A magnetometer frame hangs from a mast at its centre. A single cross tube runs through the hub there; this is the hub's lower half. Datum: the tube's axis at the hub's centre, x along the tube, z up.
- Tube: 18 mm outside. It carries the frame's two sides and bends in use; the hub must not notch it.
- Upper half: meets this one at z = 0, 56 mm across, with M3 bolts at (±37, ±16).
- Sensor: 40 mm across, 14 high, 45 g, underside at z = 10, above the tube and out of its way.
- The frame is set down on flat ground, which lies at z = -18.5.
- In a snatch each end of the tube pulls down with 58 N.
- No metal; rain may get in and must get out.
- 10,000 a year.

Glass-filled nylon is non-magnetic, and stiff enough to hold a sensor steady; a two-plate mould parted on the tube's axis forms the whole piece.

The base is a bowl 56 mm across with 2.5 mm walls. It ends at z = -18.5, so the hub rests on the ground with the frame. Half-round necks, 24 mm outside, run out to x = ±46 under the tube.

The tube is held only in two bands, 6 mm long, at x = ±37, right between the bolts. They are 18.06 mm across, so the bolts do not squeeze the tube: it must be glued there, or it would slide and turn in the hub. Elsewhere the seat is about 0.5 mm clear, so the tube bends freely and no edge digs into it. The 58 N at each end then goes straight to the nearest two bolts, 29 N each, which even plastic bolts can carry.

Two 1.8 mm ribs at y = ±17 pass beside the tube and rise above the joint to z = 10. They carry the sensor without touching the tube. A 6 mm hole in the middle of the floor drains the bowl. A 2.5 mm hole would be too small: surface tension can hold 4 × 0.073 N/m / (9810 N/m³ × 0.0025 m) = 12 mm of water above its mouth, which would stand 9 mm deep in the bowl and wet the tube. Above the 6 mm hole it can hold only 5 mm, which leaves 2.5 mm in the bowl at most, well below the tube.

The part in FreeCAD (millimetres):

```python
"""Hub base."""

import math
import FreeCAD as App
import Part
from FreeCAD import Vector

FITTING_D = 37
CROSS_D = 18
HUB_D = 56
HUB_NECK = 46
HUB_EARS = [(sx * 37, sy * 16) for sx in (1, -1) for sy in (1, -1)]
SENSOR_Z = 10
RING_Z = FITTING_D / 2
X = Vector(1, 0, 0)
Z = Vector(0, 0, 1)


def tan(degrees):
    return math.tan(math.radians(degrees))


def oblong(x0, x1, y0, y1, z, r=0):
    if not r:
        return Part.makePolygon([Vector(x0, y0, z), Vector(x1, y0, z), Vector(x1, y1, z), Vector(x0, y1, z), Vector(x0, y0, z)])
    k = r * (1 - math.sqrt(0.5))
    edges = [
        Part.Arc(Vector(x0, y0 + r, z), Vector(x0 + k, y0 + k, z), Vector(x0 + r, y0, z)),
        Part.LineSegment(Vector(x0 + r, y0, z), Vector(x1 - r, y0, z)),
        Part.Arc(Vector(x1 - r, y0, z), Vector(x1 - k, y0 + k, z), Vector(x1, y0 + r, z)),
        Part.LineSegment(Vector(x1, y0 + r, z), Vector(x1, y1 - r, z)),
        Part.Arc(Vector(x1, y1 - r, z), Vector(x1 - k, y1 - k, z), Vector(x1 - r, y1, z)),
        Part.LineSegment(Vector(x1 - r, y1, z), Vector(x0 + r, y1, z)),
        Part.Arc(Vector(x0 + r, y1, z), Vector(x0 + k, y1 - k, z), Vector(x0, y1 - r, z)),
        Part.LineSegment(Vector(x0, y1 - r, z), Vector(x0, y0 + r, z)),
    ]
    return Part.Wire([e.toShape() for e in edges])


def both_sides(half):
    return half + [(-x, y) for x, y in reversed(half)]


def drafted(x0, x1, y0, y1, radius, z0, z1, draft=1.5):
    d = abs(z1 - z0) * tan(draft)
    bottom = oblong(x0, x1, y0, y1, z0, radius)
    top = oblong(x0 + d, x1 - d, y0 + d, y1 - d, z1, radius and radius - d)
    return Part.makeLoft([bottom, top], True, True)


def about_z(points):
    """A half section of (radius, z), revolved about Z."""
    corners = [Vector(r, 0, z) for r, z in points]
    return Part.Face(Part.makePolygon(corners + corners[:1])).revolve(Vector(0, 0, 0), Z, 360)


def about_x(points):
    """A half section of (x, radius), revolved about X."""
    corners = [Vector(x, 0, r) for x, r in points]
    return Part.Face(Part.makePolygon(corners + corners[:1])).revolve(Vector(0, 0, 0), X, 360)


def posts(places, z0, z1, d):
    """Bosses or holes along z, d across."""
    return [Part.makeCylinder(d / 2, abs(z1 - z0), Vector(x, y, min(z0, z1))) for x, y in places]


def hub_seat():
    """It holds the tube in two short bands at the screws, 0.06 mm wider than the tube, and leaves it free to bend."""
    r, x = CROSS_D / 2, HUB_EARS[0][0]
    return about_x(both_sides([(HUB_NECK + 1, 0), (HUB_NECK + 1, r + 0.5), (x + 4, r + 0.5), (x + 3, r + 0.03), (x - 3, r + 0.03), (x - 4, r + 0.5)]))


def hub_half(way, high, screw_d):
    half = about_z([(0, 0), (HUB_D / 2, 0), (HUB_D / 2 - 0.5, way * (high - 3)), (HUB_D / 2 - 3.5, way * high), (0, way * high)])
    neck = Part.makeCylinder(CROSS_D / 2 + 3, 2 * HUB_NECK, Vector(-HUB_NECK, 0, 0), X)
    neck = neck.common(Part.makeBox(120, 40, 20, Vector(-60, -20, min(0, way * 20))))
    ears = [drafted(x - 5.5, x + 5.5, -y - 5.5, y + 5.5, 5, 0, way * 4.4) for x, y in HUB_EARS[::2]]
    half = half.multiFuse([neck] + ears).removeSplitter()
    half = half.cut(about_z([(0, 0), (HUB_D / 2 - 2.5, 0), (HUB_D / 2 - 3, way * (high - 4)), (HUB_D / 2 - 4.5, way * (high - 2.5)), (0, way * (high - 2.5))]))
    for tool in [hub_seat()] + posts(HUB_EARS, 0, way * 4.4, screw_d):
        half = half.cut(tool)
    return half


base = hub_half(-1, RING_Z, 3.3)
# ribs that carry the sensor above the tube
ribs = [drafted(-8, 8, y - 0.9, y + 0.9, 0, SENSOR_Z, 2 - RING_Z, -0.6) for y in (17, -17)]
base = base.multiFuse(ribs).removeSplitter()
base = base.cut(posts([(0, 0)], -RING_Z, 3 - RING_Z, 6)[0])  # drain, too wide for surface tension to hold water up to the tube

result = base
Part.show(result)
```
